The back of a key cylinder inside a car's tailgate has to be closed against dirt and stray cables by this part. It fits on a 2 mm steel plate without tools. Seen from the plate's outside (z = 0), with y measured from the plate's bend, the edges lie at x = -55.5, x = 65.5 and y = 66, with corners of 30 mm radius on the left and 6 mm on the right, and there is a 6.8 mm hole at (-26.3, 13). A neighbouring housing ends at y = 4. The cylinder's moving tail reaches z = -20.8, and the paddle of the latch's release lever swings down to about z = -26.0 near (1, 9); nothing may touch either. There is no load but handling and shaking, from -40 to 80 C; 300,000 a year.

A deep shell with spring clips is a job for injection moulding, and PP bends without cracking at the clips. It must be an impact-modified copolymer, as plain PP turns brittle near 0 C and the cover is shaken at -40 C. The floor is 2 mm thick, and draft thins the side walls from 1.8 mm to 1.5 mm at the rim. The shell is 29.5 mm deep, so its inner floor at z = -27.5 clears the cylinder's tail by 6.7 mm and the lever's paddle by 1.5 mm. Its open end stops 0.2 mm from the housing.

Four clips, 19 mm wide and 2.5 mm thick, reach over the plate's edges with barbs that catch by 0.8 mm. Slots beside each clip free about 12 mm of its length, so snapping on strains it by roughly 1.5 x 2.5 x 0.8 / 12.25^2 = 2 %. A window under each barb lets the mould form its catch without a slide. But each window runs on through the side wall and the floor and leaves a hole about 7 mm wide and 15 mm high, which by itself would let in dirt and thin cables. So a wall stands behind each clip inside the shell, 6 mm in from the plate's edge. It joins the side wall beyond both slots and reaches from the floor to the plate, so that window and slots open only into a closed pocket. Draft thins this wall from 1.9 mm at the floor to 1.3 mm at the plate.

Four lugs stand 0.2 mm off the plate's edges, and a 6.5 mm post enters the hole, so the clips hold the cover down while lugs and post locate it. The post is hollow from behind to keep the wall even.

The part in FreeCAD (millimetres):

```python
"""Cover."""

import math

import FreeCAD as App
import Part
from FreeCAD import Vector

DRAFT, WALL = 0.7, 2  # of mouldings and castings
T = 2
TOP_LEFT, TOP_RIGHT, TOP_END, TOP_R, TOP_CORNER_R = -55.5, 65.5, 66, 30, 6
SEAM_Y = 4  # where housing and cover meet, on the cylinder face
EDGE_R = 2.5
INSIDE_R = 0.6
COVER_DEPTH, CLIP_ROOT_Z = 29.5, -14
CLIP_W, CLIP_H = 19, 6
BARB, BARB_W, BARB_Z, BARB_LEAD = 0.8, 6, 0.25, 28
POST_AT, POST_D, POST_H = (-26.3, 13), 6.5, 3


def corners(plan):
    """Point, radius, directions to both neighbours, bisector and half angle of each corner.

    A plan is a convex list of corners (x, y, radius).
    """
    points = [Vector(x, y, 0) for x, y, r in plan]
    found = []
    for i, point in enumerate(points):
        before = (points[i - 1] - point).normalize()
        after = (points[(i + 1) % len(points)] - point).normalize()
        inward = (before + after).normalize()
        found.append((point, plan[i][2], before, after, inward, before.getAngle(after) / 2))
    return found


def outline(plan, z):
    """A closed wire along the plan, at height z."""
    up = Vector(0, 0, z)
    bends = []
    for point, r, before, after, inward, half in corners(plan):
        reach = r / math.tan(half)
        middle = point + inward * (r / math.sin(half) - r)
        bends.append((r, point + before * reach + up, middle + up, point + after * reach + up))
    edges = []
    for i, (r, start, middle, end) in enumerate(bends):
        edges.append(Part.LineSegment(bends[i - 1][3], start).toShape())
        if r:
            edges.append(Part.Arc(start, middle, end).toShape())
    return Part.Wire(edges)


def oblong(x0, y0, x1, y1, r=0):
    return [(x0, y0, r), (x1, y0, r), (x1, y1, r), (x0, y1, r)]


def grown(plan, amount):
    """The plan with its sides moved outward; sharp corners stay sharp."""
    result = []
    for point, r, before, after, inward, half in corners(plan):
        p = point - inward * (amount / math.sin(half))
        result.append((p.x, p.y, r + amount if r else 0))
    return result


def draft_over(z0, z1):
    return abs(z1 - z0) * math.tan(math.radians(DRAFT))


def drafted(plan, z0, z1):
    """A prism that has the plan's size at z0 and narrows toward z1."""
    end = grown(plan, -draft_over(z0, z1))
    return Part.makeLoft([outline(plan, z0), outline(end, z1)], True, True)


def flared(plan, z0, z1):
    """A prism that has the plan's size at z0 and widens toward z1."""
    return drafted(grown(plan, draft_over(z0, z1)), z1, z0)


def flared_disc(d, top, bottom):
    """A cone on the post's axis that has diameter d at the top and widens toward the bottom."""
    return Part.makeCone(d / 2 + draft_over(top, bottom), d / 2, top - bottom, Vector(*POST_AT, bottom))


def moved(shape, place):
    shape = shape.copy()
    shape.Placement = place.multiply(shape.Placement)
    return shape


def top_outline(front, r=0):
    return [(TOP_LEFT, front, r), (TOP_RIGHT, front, r), (TOP_RIGHT, TOP_END, TOP_CORNER_R), (TOP_LEFT, TOP_END, TOP_R)]


def round_bottom(shape, r):
    bottom = min(shape.Faces, key=lambda f: f.CenterOfMass.z)
    return shape.makeFillet(r, bottom.Edges)


def tray(plan, bottom, parting, rim):
    """A tray's outside, drafted both ways from the parting, and the room in it."""
    outside = drafted(plan, parting, rim).fuse(drafted(plan, parting, bottom)).removeSplitter()
    outside = round_bottom(outside, EDGE_R)
    room = flared(grown(plan, -WALL), bottom + WALL, rim + 1)
    room = round_bottom(room, INSIDE_R)
    return outside, room


def cover_tray():
    return tray(top_outline(-8, 4), -COVER_DEPTH, CLIP_ROOT_Z, -T)


def location(x, y, angle=0):
    return App.Placement(Vector(x, y, 0), App.Rotation(Vector(0, 0, 1), angle))


def plate_corner(angle, out=0):
    """A place on the plate's round corner; x points outward."""
    return location(TOP_LEFT + TOP_R, TOP_END - TOP_R, angle).multiply(location(TOP_R + out, 0))


def clip_places():
    return [
        location(TOP_LEFT, 20.5, 180),
        plate_corner(121),
        location(15.5, TOP_END, 90),
        location(TOP_RIGHT, 41),
    ]


def barb_window():
    """The way by which the mould reaches the underside of a barb."""
    return flared(oblong(-4.5, -BARB_W / 2 - 0.2, 0.6, BARB_W / 2 + 0.2), BARB_Z, -COVER_DEPTH - 1)


def post_hollow():
    return flared_disc(POST_D - 1, -T - WALL, -COVER_DEPTH)


# Four clips, four lugs and a post hold it on the plate
outside, room = cover_tray()

barb = Part.makeBox(1 + BARB, BARB_W, CLIP_H - BARB_Z, Vector(-BARB, -BARB_W / 2, BARB_Z))
lead_z = BARB_Z + 0.7
lead = Part.Face(Part.makePolygon([
    Vector(-BARB, -CLIP_W, lead_z),
    Vector(-BARB + CLIP_H * math.tan(math.radians(BARB_LEAD)), -CLIP_W, lead_z + CLIP_H),
    Vector(-BARB - 1, -CLIP_W, lead_z + CLIP_H),
    Vector(-BARB - 1, -CLIP_W, lead_z),
    Vector(-BARB, -CLIP_W, lead_z),
])).extrude(Vector(0, 2 * CLIP_W, 0))
clip = drafted(oblong(0.2, -CLIP_W / 2, 2.7, CLIP_W / 2), CLIP_ROOT_Z, CLIP_H).fuse(barb).cut(lead).removeSplitter()

curved = []
for a, out, r in ((179, -2, 0), (153, -2, 0), (153, 2.4, 0.8), (166, 3.2, 25), (179, 2.4, 0.8)):
    at = plate_corner(a, out).Base
    curved.append((at.x, at.y, r))
lugs = [
    curved,
    oblong(TOP_LEFT - 3, SEAM_Y + 0.4, TOP_LEFT + 1.5, 8.5, 0.8),
    *(oblong(TOP_RIGHT - 1.5, y, TOP_RIGHT + 2.4, y + 6, 0.8) for y in (9, 53)),
]

cover = outside
for lug in lugs:
    cover = cover.fuse(drafted(lug, CLIP_ROOT_Z, 0.5))
plate = Part.Face(outline(grown(top_outline(-8, 4), 0.2), -T)).extrude(Vector(0, 0, 2 * T))
cover = cover.cut(plate)
cover = cover.cut(Part.makeBox(200, 100, 200, Vector(-100, SEAM_Y + 0.2 - 100, -100)))

clip_gap = flared(oblong(-6, -CLIP_W / 2 - 1.5, 3, CLIP_W / 2 + 1.5), CLIP_ROOT_Z + WALL, 0)
clip_root = drafted(oblong(-5, -CLIP_W / 2, 2, CLIP_W / 2), CLIP_ROOT_Z, CLIP_ROOT_Z + WALL)
window = barb_window()
# A wall behind each clip shuts its window and slots off from the shell; it stays standing where the room is not cut
pocket_y = CLIP_W / 2 + 2
clip_wall = drafted(oblong(-6 - WALL, -pocket_y - WALL, 1, pocket_y + WALL), -COVER_DEPTH, 0).cut(
    flared(oblong(-6, -pocket_y, 2, pocket_y), -COVER_DEPTH - 1, 1)
)
for place in clip_places():
    room = room.cut(moved(clip_wall, place))
    cover = (
        cover.cut(moved(clip_gap, place))
        .fuse(moved(clip_root, place))
        .fuse(moved(clip, place))
        .cut(moved(window, place))
    )
cover = cover.cut(room)

floor_z = WALL - COVER_DEPTH
sleeve = flared_disc(POST_D + 2.6, -T, floor_z)
post = Part.makeCone(POST_D / 2, POST_D / 2 - 0.15, POST_H + T, Vector(*POST_AT, -T))
post_top = max(post.Faces, key=lambda f: f.CenterOfMass.z)
post = post.makeFillet(0.8, post_top.Edges)
slot = flared(oblong(-1.8, -0.7, 1.8, 0.7, 0.6), -T - WALL, POST_H)
slot = moved(slot, location(*POST_AT))
cover = cover.fuse(sleeve).fuse(post).cut(slot).removeSplitter()

# The edge along which the post stands on the tray's floor
foot = Vector(*POST_AT, floor_z)
root = [
    e for e in cover.Edges
    if abs(e.CenterOfMass.z - floor_z) < 0.1 and (e.CenterOfMass - foot).Length < 5
]
cover = cover.makeFillet(INSIDE_R, root)
cover = cover.cut(post_hollow())

result = cover.removeSplitter()
Part.show(result)
```
